This cover closes the rear end of a small servo motor over its encoder. From the bracket's rear face, the encoder's 21.4 mm carrier reaches 2.2 mm back, its 21 mm board with screws 8.4 mm, and its wiring 15.5 mm, the last 1.5 mm of it within 18 mm across. A 0.8 mm rubber gasket on that face should be squeezed by about a fifth. Two lugs on its left and right, 5 mm long, 1.2 mm high and 25.7 mm over their outsides, locate it in the cover. Seen from the rear, with the plugs at 90°, the bracket has four tapped M2 holes at 22.6 × 13.6 mm round the shaft axis. Screw heads 3.8 mm across, on 4.4 mm washers 0.5 mm thick, together 2.1 mm high, stand at 135° and 315° on a 32 mm circle. A 2 mm hex key must pass at 45° and 225° on a 33 mm circle. A plug receptacle with an 8.9 × 8.5 mm locator, 9.24 × 8.84 mm at its root for the weld to melt, is welded on, its underside 15.6 mm above the axis, its centre 8.2 mm back and 3.5 mm to the right. Room is 25 mm long and 33 mm wide. 20,000 a year, dry indoor air.

Glass-filled PBT is stiff and welds well, and moulding gives the odd outline for nothing extra. Plastic creeps under screws, though, and the gasket would slowly lose or gain squeeze. So the cover is moulded round four brass sleeves, 3 mm across and 15 mm long, which take the load to the bracket. The screw recesses' floors lie 14.35 mm from the rim. That holds the rim 0.65 mm off the bracket and squeezes the gasket by 0.15 mm, a fifth.

The shell is 16.5 mm long, with an end wall of 1.5 mm over the middle 19 mm, where the wiring reaches back, and 3.15 mm round that. Its 21.6 mm round room clears the carrier and the board, and side and top bays widen it, the side ones for the gasket's lugs. The sides swell to 29.3 mm.

All four corners step in: two for the key, with 1.4 mm radius ways, and two for the screw heads, which 2 mm thick ears cover. A neck on top has a 9 × 8.6 mm window for the receptacle's locator. It faces sideways to the mould's opening, so a slide forms it.

The part in CadQuery (millimetres):

```python
"""Encoder cover. z = 0 is its rim, 0.65 mm behind the bracket's rear face; z runs rearward, and y up to the plugs.

Names that end in _AT are stations from the motor's front mounting face.
"""

import math
import cadquery as cq

FLANGE_T = 4
CORNER_R = 2
MOUNT_PCD = 33
MOUNT_ANGLES = (45, 225)
BODY_AT, BODY_L = FLANGE_T, 35
BRACKET_AT, BRACKET_T = BODY_AT + BODY_L, 6
ENCODER_AT = BRACKET_AT + BRACKET_T
GASKET_GAP = 0.65
SLEEVE_D, SLEEVE_L = 3, 15  # moulded in: they take the screws' load to the bracket and set that gap
COVER_AT, COVER_L = ENCODER_AT + GASKET_GAP, 16.5
COVER_W, COVER_H, COVER_R = 28.8, 27.8, 0.6
COVER_TAPER = 0.15  # half a degree of draft
TIE_NOTCH, MOUNT_NOTCH = (9, 6), (10.7, 11.8)  # inside corners of the four corner steps
KEY_WAY_R = 1.4  # lets a straight 2 mm key reach the mounting screws
BARREL_D = 29.3  # swells through both sides
COVER_SCREW_PITCH, BOSS_D, BOSS_WEB = (22.6, 13.6), 5, 1.8
HEAD_RECESS_D, HEAD_RECESS_H = 4.8, COVER_L + GASKET_GAP - SLEEVE_L
EAR_GAP, EAR_T = 2.3, 2  # guards over the tie screws' heads
ROOM_D, COVER_WALL, DOME_D = 21.6, 1.5, 19
ROOM_SIDE, ROOM_TOP = (25.8, 6.4), (15.4, 24.8)
DECK, DECK_X, DECK_H = (17.4, 15), 1.2, 0.3
SIGNAL_X, SIGNAL_AT = 3.5, 53.2
NECK, NECK_TOP, WINDOW = (13, 12.6), 15.6, (9, 8.6)
SHELL_R = 1.1


def corners(pitch):
    return [(i * pitch[0] / 2, j * pitch[1] / 2) for i, j in ((1, 1), (-1, 1), (-1, -1), (1, -1))]


def grown(size, by):
    return size[0] + 2 * by, size[1] + 2 * by


COVER_HOLES = corners(COVER_SCREW_PITCH)


def cover_outline(less=0, z=0):
    """The cover's section, drawn in all round by its draft."""
    w, h = COVER_W / 2 - less, COVER_H / 2 - less
    (mount_x, mount_y), (tie_x, tie_y) = grown(MOUNT_NOTCH, -less / 2), grown(TIE_NOTCH, -less / 2)
    half = [(w, mount_y), (mount_x, mount_y), (mount_x, h), (-tie_x, h), (-tie_x, tie_y), (-w, tie_y)]
    stepped = (
        cq.Workplane(origin=(0, 0, z))
        .polyline(half + [(-x, -y) for x, y in half])
        .close()
        .extrude(-1)
        .edges("|Z and (>X or <X or >Y or <Y)")
        .fillet(COVER_R - less)
    )
    barrel_r, barrel_y = BARREL_D / 2 - less, tie_y - 0.5
    barrel_x = math.sqrt(barrel_r**2 - barrel_y**2)
    slab = (
        cq.Workplane(origin=(0, 0, z))
        .rect(COVER_SCREW_PITCH[0], COVER_SCREW_PITCH[1] + 2 * (BOSS_WEB - less))
        .extrude(-1)
        .moveTo(barrel_x, -barrel_y)
        .threePointArc((barrel_r, 0), (barrel_x, barrel_y))
        .lineTo(-barrel_x, barrel_y)
        .threePointArc((-barrel_r, 0), (-barrel_x, -barrel_y))
        .close()
        .extrude(-1)
        .union(stepped)
        .pushPoints([hole for hole in COVER_HOLES if hole[0] * hole[1] < 0])
        .circle(BOSS_D / 2 - less)
        .extrude(-1)
        .polarArray(MOUNT_PCD / 2, MOUNT_ANGLES[0], 360, len(MOUNT_ANGLES))
        .circle(KEY_WAY_R + less)
        .cutBlind(-1)
    )
    return slab.faces(">Z").val().outerWire()


def cover_ears():
    corner_blocks = (
        cq.Workplane(origin=(0, 0, EAR_GAP))
        .pushPoints([(s * COVER_H / 2, -s * COVER_H / 2) for s in (1, -1)])
        .rect(2 * (COVER_H / 2 - TIE_NOTCH[0] + 0.6), 2 * (COVER_H / 2 - TIE_NOTCH[1] + 0.6))
        .extrude(EAR_T)
    )
    return (
        cq.Workplane(origin=(0, 0, EAR_GAP))
        .rect(COVER_H, COVER_H - 0.2)
        .extrude(EAR_T)
        .edges("|Z")
        .fillet(CORNER_R)
        .intersect(corner_blocks)
    )


def cover_room():
    """The hollow for the encoder."""
    depth = COVER_L - HEAD_RECESS_H - 1
    room = cq.Workplane(obj=cq.Solid.makeCone(ROOM_D / 2, ROOM_D / 2 - COVER_TAPER, depth))
    for size in (ROOM_SIDE, ROOM_TOP):
        room = room.union(
            cq.Workplane()
            .placeSketch(cq.Sketch().rect(*size).vertices().fillet(1))
            .extrude(depth, taper=math.degrees(COVER_TAPER / depth))
        )
    dome = cq.Solid.makeCone(DOME_D / 2 + 0.2, DOME_D / 2, COVER_L - COVER_WALL)
    return room.union(cq.Workplane(obj=dome))


def cover_top(y):
    return cq.Workplane(cq.Plane(origin=(0, y, SIGNAL_AT - COVER_AT), xDir=(1, 0, 0), normal=(0, 1, 0)))


body = cq.Solid.makeLoft([cover_outline(), cover_outline(COVER_TAPER, COVER_L)], True)
deck = (
    cover_top(COVER_H / 2 - 1)
    .center(DECK_X, SIGNAL_AT - COVER_AT - COVER_L / 2)
    .rect(*DECK)
    .extrude(1 + DECK_H)
)
neck = (
    cover_top(COVER_H / 2)
    .center(SIGNAL_X, 0)
    .rect(*NECK)
    .extrude(NECK_TOP - COVER_H / 2)
    .edges("|Y")
    .fillet(CORNER_R)
)
window = (
    cover_top(NECK_TOP)
    .center(SIGNAL_X, 0)
    .rect(*WINDOW)
    .extrude(-NECK_TOP / 3)
    .edges("|Y")
    .fillet(SHELL_R)
)
sleeve_holes = cq.Workplane().pushPoints(COVER_HOLES).circle(SLEEVE_D / 2).extrude(COVER_L)

# all four recesses are open outward: two are wider than their bosses, and the two beside the mounting screws' ways are cut through to the side
boss_recesses = (
    cq.Workplane(origin=(0, 0, COVER_L))
    .pushPoints([(x, y) for x, y in COVER_HOLES if x * y < 0])
    .circle(HEAD_RECESS_D / 2)
    .extrude(-HEAD_RECESS_H)
)
side_recesses = (
    cq.Workplane(origin=(0, 0, COVER_L))
    .pushPoints([(x + math.copysign(HEAD_RECESS_D / 2, x), y) for x, y in COVER_HOLES if x * y > 0])
    .slot2D(2 * HEAD_RECESS_D, HEAD_RECESS_D)
    .extrude(-HEAD_RECESS_H)
)

result = (
    cq.Workplane(obj=body)
    .union(cover_ears())
    .union(deck)
    .union(neck)
    .cut(cover_room())
    .cut(window)
    .cut(sleeve_holes)
    .cut(boss_recesses)
    .cut(side_recesses)
)
```
